A drag chain's moving end bracket has to sit 16 mm above a flat steel arm on a router's carriage, and this part fills the gap. The bracket's two M4 screws, 18 mm apart across the chain, pass through it into threads in the arm; from the point midway between them, the arm's edges lie 19.5 mm away across the chain and 26 mm along it, and on the other side across the chain a screw head begins at 28 mm. Chain and cables pull with no more than 50 N, at 27 mm above the arm, and 40 pieces are needed a year.

The load is small: 50 N at 27 mm is 1.4 N m, so a plain block is enough. Over half its 20 mm length that moment asks about 135 N of the two M4 screws together.

It is a 16 mm high piece of aluminium flat bar, 20 x 30 mm in plan, sawn to length and drilled with two 4.5 mm holes. The 30 mm across the chain leaves 3.75 mm of metal outside each hole and stays inside the arm's edge.

One solid block keeps both screws in line, where two loose sleeves would have to be held during assembly. Aluminium saws and drills quickly and needs no paint.

The model, in build123d:

```python
"""Chain riser. It carries the X chain's moving end over the nut arm; the chain's upper run climbs to it."""

from build123d import *

UP = (0, 0, 1)
ON_FLOOR = (Align.CENTER, Align.CENTER, Align.MIN)


def row(count, pitch):
    """Evenly spaced places about zero."""
    return [(k - (count - 1) / 2) * pitch for k in range(count)]


CLEAR = {4: 4.5, 5: 5.5, 6: 6.6, 8: 9}  # ISO 273 medium
X_CHAIN = dict(width=46, height=22, radius=30, pitch=33.3, links=40, wall=5, bar=3, spread=18, screw=4)
CHAIN_RISER = (20, 30, 16)


def aim(point, z, x=None):
    """A place with its z axis, and if it matters its x axis, along given directions."""
    return Plane(origin=point, z_dir=z, x_dir=x).location


def drill(diameter, depth, way, points):
    """Round holes from the given points along one direction, in the part that is being built."""
    with Locations(*[aim(p, way) for p in points]):
        Cylinder(diameter / 2, depth, align=ON_FLOOR, mode=Mode.SUBTRACT)


with BuildPart() as riser:
    Box(*CHAIN_RISER, align=ON_FLOOR)
    drill(CLEAR[X_CHAIN["screw"]], CHAIN_RISER[2], UP, [(0, y, 0) for y in row(2, X_CHAIN["spread"])])

result = riser.part
```
